- Catches cutting fluid and chips around a moving engraving table.
- Datum: centre of its four fixing screws, on its underside; x across, y backward.
- It is clamped between two risers 24 mm wide at x ±170 and a table above: 470 mm wide, y -259 to 181, 28 mm thick.
- M8 screws pass at x ±170, y ±70; 6 mm dowels at x ±170, y 0, which locate the table and not the tray.
- Around each of these six places an O-ring 12 x 2, sunk in the riser's top, seals against the tray's underside.
- Fixed uprights stand at x ±251; spindle clamps come down to 122 mm above the datum.
- Three 62 mm spindles, 100 mm apart, hang below the clamps to 71 mm above the datum, and their cutters reach the table. The head travels 200 mm to each side of the middle, but the controller keeps it within 107 mm until the cutters are 103 mm above the table.
- The operator loads work over the front edge.
- Drain: a G3/4 socket below, with a 64 mm strainer above that must lie clear of the table.
- Wet with water-based fluid all day; it must not leak.
- Yearly need: 200.

For a leakproof box at 200 a year I choose 2 mm DC01, laser-cut, folded on four sides, welded at the corners and then painted all over, since bare it would rust. A moulded or pressed tray would need a large tool.

It is 490 mm wide, which leaves 6 mm to each upright. The sides rise 120 mm to stop spray and pass 2 mm under the lowered clamps. The spindles hang lower than the sides' tops, and stay 5 mm inside them only while the head keeps within 107 mm of the middle. The front is only 59 mm high, 29 mm above the table, so that hands reach the work; the back matches it. Posts 20 mm wide keep the corners at full height. Left sharp as cut, the rim could cut an operator who reaches over it. So both its edges are broken by 0.3 mm all round before the tray is painted, and the corners' upright edges with them.

The floor runs back to y 268. That leaves room behind the table for the strainer around a 24 mm drain hole at x 205, y 223. Screw holes are 9 mm and dowel holes 7 mm, so the dowels place the table without touching the tray. The O-rings beneath keep these six holes from leaking.

CAD program (CadQuery, mm):

```python
"""Tray."""

import math
import cadquery as cq

SIDES = (-1, 1)
HEAVY_SHEET = 2
HEAVY_BEND = 2 * HEAVY_SHEET
SEAM = 0.3  # gap where two flanges meet
EDGE_BREAK = 0.3  # on the cut edges that a hand meets: the whole rim and the upright edges at the corners
CLEAR = {3: 3.4, 4: 4.5, 5: 5.5, 6: 6.6, 8: 9, 10: 11, 12: 13.5}  # ISO 273, medium
CARRIAGE_Y, Y_BLOCK_PITCH, TABLE_BOLT_X = 277, 140, 170
TABLE_DOWEL = (6, 24)
TRAY_W = 490
TRAY_YS = (5, 545)
TRAY_H = 120
TRAY_LOW = 59
TRAY_POST = 20
TRAY_DRAIN_AT, TRAY_DRAIN_D = (205, 500), 24


def channel(plane, middle, width, length):
    """The floor with a bend up along both of its sides, as wide as width over the bends."""
    out, flat, inner = width / 2, width / 2 - HEAVY_BEND, HEAVY_BEND - HEAVY_SHEET
    k = math.sqrt(0.5)
    return (
        cq.Workplane(plane, origin=middle)
        .moveTo(-flat, 0)
        .lineTo(flat, 0)
        .threePointArc((flat + HEAVY_BEND * k, HEAVY_BEND * (1 - k)), (out, HEAVY_BEND))
        .lineTo(flat + inner, HEAVY_BEND)
        .threePointArc((flat + inner * k, HEAVY_BEND - inner * k), (flat, HEAVY_SHEET))
        .lineTo(-flat, HEAVY_SHEET)
        .threePointArc((-flat - inner * k, HEAVY_BEND - inner * k), (-flat - inner, HEAVY_BEND))
        .lineTo(-out, HEAVY_BEND)
        .threePointArc((-flat - HEAVY_BEND * k, HEAVY_BEND * (1 - k)), (-flat, 0))
        .close()
        .extrude(length / 2, both=True)
    )


TABLE_DOWEL_POINTS = [(s * TABLE_BOLT_X, 0) for s in SIDES]

# The four corners are welded tight; their beads aren't drawn
t, x, (y0, y1) = HEAVY_SHEET, TRAY_W / 2, [y - CARRIAGE_Y for y in TRAY_YS]
post = x - TRAY_POST
depth, middle = y1 - y0, (0, (y0 + y1) / 2, 0)
end = [(x, HEAVY_BEND), (x, TRAY_H), (post, TRAY_H), (post, TRAY_LOW)]
end += [(-u, v) for u, v in reversed(end)]

tray = channel("YZ", middle, depth, TRAY_W - 2 * HEAVY_BEND).union(
    channel("XZ", middle, TRAY_W, depth - 2 * HEAVY_BEND)
)

# Front and back
for y in (y0 + t, y1):
    tray = tray.union(
        cq.Workplane("XZ", origin=(0, y, 0))
        .polyline(end)
        .close()
        .extrude(t)
        .edges("|Y")
        .edges("not <Z")
        .fillet(1)
    )

# Sides
for s in SIDES:
    tray = tray.union(
        cq.Workplane("XY", origin=(s * (x - t / 2), middle[1], HEAVY_BEND))
        .box(t, depth - 2 * (t + SEAM), TRAY_H - HEAVY_BEND, centered=(True, True, False))
    )

# Table bolts, dowels and the drain
tray = (
    tray.cut(cq.Workplane("XY").rarray(2 * TABLE_BOLT_X, Y_BLOCK_PITCH, 2, 2).circle(CLEAR[8] / 2).extrude(t))
    .cut(cq.Workplane("XY").pushPoints(TABLE_DOWEL_POINTS).circle((TABLE_DOWEL[0] + 1) / 2).extrude(t))
    .cut(
        cq.Workplane("XY", origin=(TRAY_DRAIN_AT[0], TRAY_DRAIN_AT[1] - CARRIAGE_Y, 0))
        .circle(TRAY_DRAIN_D / 2)
        .extrude(t)
    )
)

# From the upright edges the break runs on round the rims of front and back, whose corners are round; the sides' rims are picked out
corner_edges = tray.edges("|Z").filter(lambda e: abs(e.Center().x) > x - SEAM).vals()
side_rims = tray.edges("|Y").filter(lambda e: e.Center().z > TRAY_H - SEAM and e.Length() > TRAY_POST).vals()
result = tray.newObject([*corner_edges, *side_rims]).chamfer(EDGE_BREAK)
```
